Upright wall of a welded steel carriage. It holds one bearing of a tilting arch, and the gear drive that tilts it. Datum: the tilt axis.

- It stands on a base plate 600 wide, 296 below the axis.
- Two 4 mm gussets are welded upright to its inside at ±284, from 286 to 101 below.
- Bearing housing, from inside: pilot 90, flange 118, four M6 on a 104 circle. In line with another seat in the opposite wall, 504 away over the outer faces.
- Reducer, from inside, 260 below the axis: pilot 40, four M5 on a 52 circle. The gears need this distance kept.
- Outside, a pinion support on M6 at ±49, 257 and 277 below.
- Limit switches M8 x 1 at ±85, 84.5 below.
- Cover screws M4: ±284, 105 and 225 below; ±215, 40 and 270 below; ±75, 280 below; in both side edges, 277 below.
- Two welded stops at ±181, 132 below, take 3.4 kN. Tooth force peaks at 3.2 kN.
- 120 a year.

Bearing and reducer pull against each other with up to 3.2 kN, so both belong in one plate, where the force stays close to its plane. The teeth run 21 outside the plate's middle and twist it with 3,200 x 21 = 67,000 N mm. Over the 340 of solid plate beside the reducer that is only 3 x 67,000 / (340 x 8²) = 9 N/mm². I use 8 mm mild steel: it welds to the base, and is thick enough to thread for the pinion support, the covers and the switches. On the bearing's pilot the pressure is only 3,200 / (90 x 7.5) = 5 N/mm².

The laser cuts the outline, but welding would move finished seats. So both bores, 90.1 and 40.1, are cut on the welded chassis in one clamping, in line with the opposite wall. The inner face gets a spot face of 122, 0.5 deep, because a housing bolted to warped plate would stand askew. The gussets stand right behind the four cover threads at ±284, so their welds stop 15 short of each thread, and the screws there may go no deeper than the plate's 8.

The wall is 600 wide at the base, for the outer cover screws, and narrows to end 60 above the axis, just past the bearing's flange. Two openings low down stay clear of the stops, and two 20 mm holes beside the bearing let cables out.

The model, in build123d:

```python
"""Drive wall. The origin lies on the floor, 340 below the tilt axis; z points up, and y runs along the axis toward the wall's outside."""

from functools import cache
from math import cos, radians, sin
from build123d import *

PIVOT_Z = 340
WALL = 3
SENSOR_GAP = 4
MODULE = 2
TILT_TEETH = 20
SECTOR_TEETH = 240
CHASSIS_X = 300
BASE_Z = 40
BASE_T = 4
PLATE_T = 8
FRONT_Y = -140
DRIVE_Y = 356
FLOOR_Z = BASE_Z + BASE_T
CARTRIDGE_PCD = 104
FAR_PILOT = 90
FLANGE_T = 10
SEAT_PLAY = 0.1
SPOT_FACE = (122, 0.5)
FAR_GAP = 1
FAR_Y = DRIVE_Y + PLATE_T + FAR_GAP
SECTOR_Y = FAR_Y + FLANGE_T
SECTOR_HALF = 26.25
TILT_Z = PIVOT_Z - (SECTOR_TEETH + TILT_TEETH) * MODULE / 2
REDUCER_PILOT = 40
REDUCER_PCD = 52
BRIDGE_SPACER, BRIDGE_X, BRIDGE_SINK = 25, 49, 3
BODY_Y = -168
SKIRT_Z = 63
PITCH = {3: 0.5, 4: 0.7, 5: 0.8, 6: 1, 8: 1.25, 10: 1.5, 12: 1.75}
CLEAR = {3: 3.4, 3.5: 3.9, 4: 4.5, 5: 5.5, 6: 6.6, 8: 9, 10: 11}
X = Vector(1, 0, 0)
Y = Vector(0, 1, 0)
SIDES = (1, -1)
DOWN = (Align.CENTER, Align.CENTER, Align.MAX)


def spot(point, way):
    """A place whose z points along way: a screw there has its head on that side."""
    return Plane(point, z_dir=way).location


def ring(d, count, first=0):
    return [(d / 2 * cos(radians(first + k * 360 / count)), d / 2 * sin(radians(first + k * 360 / count))) for k in range(count)]


def each(frames, places):
    return [frame * place for frame in frames for place in places]


OUTWARD, INWARD, FLIPPED = Rot(-90, 0, 0), Rot(90, 0, 0), Rot(180, 0, 0)  # z toward +y, toward -y, and down
FAR_CARTRIDGE = Pos(0, DRIVE_Y + PLATE_T, PIVOT_Z) * INWARD
CARTRIDGE_SCREWS = [Pos(*p) * FLIPPED for p in ring(CARTRIDGE_PCD, 4, 45)]
TILT_DRIVE = Pos(0, DRIVE_Y, TILT_Z) * OUTWARD * Rot(0, 0, -90)
REDUCER_SCREWS = [Pos(*p, PLATE_T) for p in ring(REDUCER_PCD, 4, 45)]
TILT_SENSORS = [spot((s * 120 * sin(radians(SECTOR_HALF + 19)), SECTOR_Y - SENSOR_GAP, PIVOT_Z - 120 * cos(radians(SECTOR_HALF + 19))), Y) for s in SIDES]
BRIDGE_SPACERS = [Pos(s * BRIDGE_X, DRIVE_Y + PLATE_T, TILT_Z - 7) for s in SIDES]
SPACER_SCREWS = [spot((0, BRIDGE_SPACER + PLATE_T - BRIDGE_SINK, s * 10), Y) for s in SIDES]
BRIDGE_SCREWS = each(BRIDGE_SPACERS, SPACER_SCREWS)
PEDESTAL_POSTS = [spot((s * x, DRIVE_Y + PLATE_T, z), Y) for s in SIDES for x, z in ((215, 70), (215, 300), (75, 60))]
SKIRT_SCREWS = [spot((CHASSIS_X + WALL, y + PLATE_T / 2, SKIRT_Z), X) for y in (FRONT_Y, DRIVE_Y)]
SKIRTS = [Location(), Pos(0, 0, 2 * SKIRT_Z) * Rot(0, 180, 0)]
WRAP_SCREWS = [spot((121, BODY_Y - WALL, 156), -Y), *(spot((284, DRIVE_Y + PLATE_T + WALL, z), Y) for z in (115, 235))]


def window(u, v, r, mode=Mode.SUBTRACT):
    """A rounded rectangle in the sketch, between two values on each axis."""
    with Locations(((u[0] + u[1]) / 2, (v[0] + v[1]) / 2)):
        RectangleRounded(abs(u[1] - u[0]), abs(v[1] - v[0]), r, mode=mode)


def bore(places, d, depth, start=0, mode=Mode.SUBTRACT):
    """A plain hole, or a boss, from start below each place."""
    with Locations(*[place * Pos(0, 0, -start) for place in places]):
        Cylinder(d / 2, depth, align=DOWN, mode=mode)


def clearance(places, size, depth, start=-1):
    bore(places, CLEAR[size], depth - start, start)


def tapped(places, size, start, depth):
    """A blind thread with its core hole and the drill's point."""
    core, end = size - PITCH[size], depth + 2 * PITCH[size]
    tool = revolved(((0, 1), (size / 2, 1), (size / 2, -depth), (core / 2, -depth), (core / 2, -end), (0, -end - 0.3 * core)))
    add([place * Pos(0, 0, -start) * tool for place in places], mode=Mode.SUBTRACT)


@cache
def revolved(profile):
    """A round body about z, from its (radius, z) outline."""
    with BuildPart() as body:
        with BuildSketch(Plane.XZ):
            Polygon(*profile, align=None)
        revolve(axis=Axis.Z)
    return body.part


def flipped(places):
    """The same places on the other side of the middle."""
    return [spot((-p.position.X, p.position.Y, p.position.Z), Vector(-Plane(p).z_dir.X, Plane(p).z_dir.Y, Plane(p).z_dir.Z)) for p in places]


def wall_plane(y):
    return Plane.XZ.offset(-y)


def cartridge_seat(cartridge, pilot):
    """Both seats of the tilt axis are bored in line after welding."""
    bore([cartridge * FLIPPED], pilot + SEAT_PLAY, PLATE_T + 2, -1)
    clearance(each([cartridge], CARTRIDGE_SCREWS), 6, PLATE_T + 1)


def reducer_seat(drive):
    bore([drive], REDUCER_PILOT + SEAT_PLAY, PLATE_T + 2, -PLATE_T - 1)
    clearance(each([drive], REDUCER_SCREWS), 5, PLATE_T + 1)


STOP_LEAD = (110, 365)


@cache
def make_drive_wall():
    with BuildPart() as wall:
        with BuildSketch(wall_plane(DRIVE_Y)):
            shoulder = [(CHASSIS_X, FLOOR_Z), (CHASSIS_X, 250), (248, 285), (248, 325), (190, 400)]
            Polygon(*shoulder, *[(-x, z) for x, z in shoulder[::-1]], align=None)
            for s in SIDES:
                window((s * 85, s * 195), (75, 155), 15)
            with Locations(*[(s * STOP_LEAD[0], STOP_LEAD[1]) for s in SIDES]):
                Circle(10, mode=Mode.SUBTRACT)
        extrude(amount=PLATE_T, dir=Y)
        cartridge_seat(FAR_CARTRIDGE, FAR_PILOT)
        bore([FAR_CARTRIDGE], *SPOT_FACE, -PLATE_T)
        reducer_seat(TILT_DRIVE)
        bore(TILT_SENSORS, 8, 25)
        bore(BRIDGE_SCREWS, 6, 45)
        bore(PEDESTAL_POSTS + WRAP_SCREWS[1:] + flipped(WRAP_SCREWS[1:]), 4, 14)
        tapped(each(SKIRTS, SKIRT_SCREWS[1:]), 4, WALL, 9)
    return wall.part


result = make_drive_wall()
```
